A motor's holding brake works by pressing this plate on a friction disc. Six springs push it forward with 680 N, and a magnet pulls it back 0.2 mm to free the shaft. 5,000 a year.

- The magnet's poles are rings of 36 to 48 mm and 64 to 84 mm across; the coil lies between them.
- Friction lining: 50 to 64 mm across.
- Springs bear on a 74 mm circle.
- Three fixed spacers, 7 mm across, stand on a 72 mm circle at 30°, 150° and 270°. They guide the plate and take its torque, up to 9.5 N m. Looseness there lets the braked shaft rock: 0.1 mm at most.
- A bearing 35 mm across must pass through.
- Leads cross above it in a tray, whose underside is 33.3 mm above the axis.
- Its thickness comes straight off the magnet's gap, so it must hold within 0.01 mm.

The plate carries the magnet's flux and rubs on the lining, so it is mild steel. It is blanked and phosphated, then ground on both faces, since grinding is what holds 0.01 mm. Phosphate put on afterwards would add several microns a face, and the lining's grip is reckoned on bare ground steel.

At 4.8 mm thick it offers 2π × 24 × 4.8 = 724 mm² to the flux at the edge of the inner pole, slightly less than that pole's 792 mm². Much thinner, and it would saturate first.

It covers both poles, 84 mm outside and 36 mm inside, and the bore clears the bearing by 0.5 mm all round. A flat at 33 mm clears the leads' tray by 0.3 mm.

Three notches, 7.1 mm wide and open at the rim, fit the spacers with 0.1 mm of play. Each takes about 9,500 / 36 / 3 = 88 N. The corners at the rim are rounded to 2.5 mm.

CAD program (FreeCAD, mm):

```python
"""Brake armature."""

from math import cos, hypot, radians, sin
import FreeCAD as App
import Part
from FreeCAD import Vector

rear_bearing = (17, 35, 10)
brake_d = 84
brake_bore = rear_bearing[1] + 1
brake_flat = 33
brake_circle = 72
brake_angles = (30, 150, 270)
armature_t = 4.8
spacer_d = 7
notch_play = 0.1


def polar(r, angle):
    return Vector(r * cos(radians(angle)), r * sin(radians(angle)), 0)


def brake_section(bore, thickness):
    """Round, with a flat on top that leaves a channel for the leads."""
    disc = Part.makeCylinder(brake_d / 2, thickness)
    # Turn the seam into the part that the flat removes
    disc.rotate(Vector(0, 0, 0), Vector(0, 0, 1), 90)
    hole = Part.makeCylinder(bore / 2, thickness + 2, Vector(0, 0, -1))
    flat = Part.makeBox(brake_d, brake_d, thickness + 2, Vector(-brake_d / 2, brake_flat, -1))
    return disc.cut(hole).cut(flat)


armature = brake_section(brake_bore, armature_t)

# Notches for the spacers, open to the rim
notch_w = spacer_d + notch_play
notch = Part.makeBox(10, notch_w, armature_t + 2, Vector(-5, -notch_w / 2, -1))
notch = notch.fuse(Part.makeCylinder(notch_w / 2, armature_t + 2, Vector(-5, 0, -1))).removeSplitter()
for a in brake_angles:
    place = App.Placement(polar(brake_circle / 2 + 5, a), App.Rotation(Vector(0, 0, 1), a))
    armature = armature.cut(notch.transformed(place.toMatrix()))
armature = armature.removeSplitter()

# Upright edges on the rim, at the flat and at the notches
corners = [
    e for e in armature.Edges
    if abs(hypot(e.CenterOfMass.x, e.CenterOfMass.y) - brake_d / 2) < 0.01 and abs(e.CenterOfMass.y) > 1
]
armature = armature.makeFillet(2.5, corners)

result = armature
Part.show(result)
```
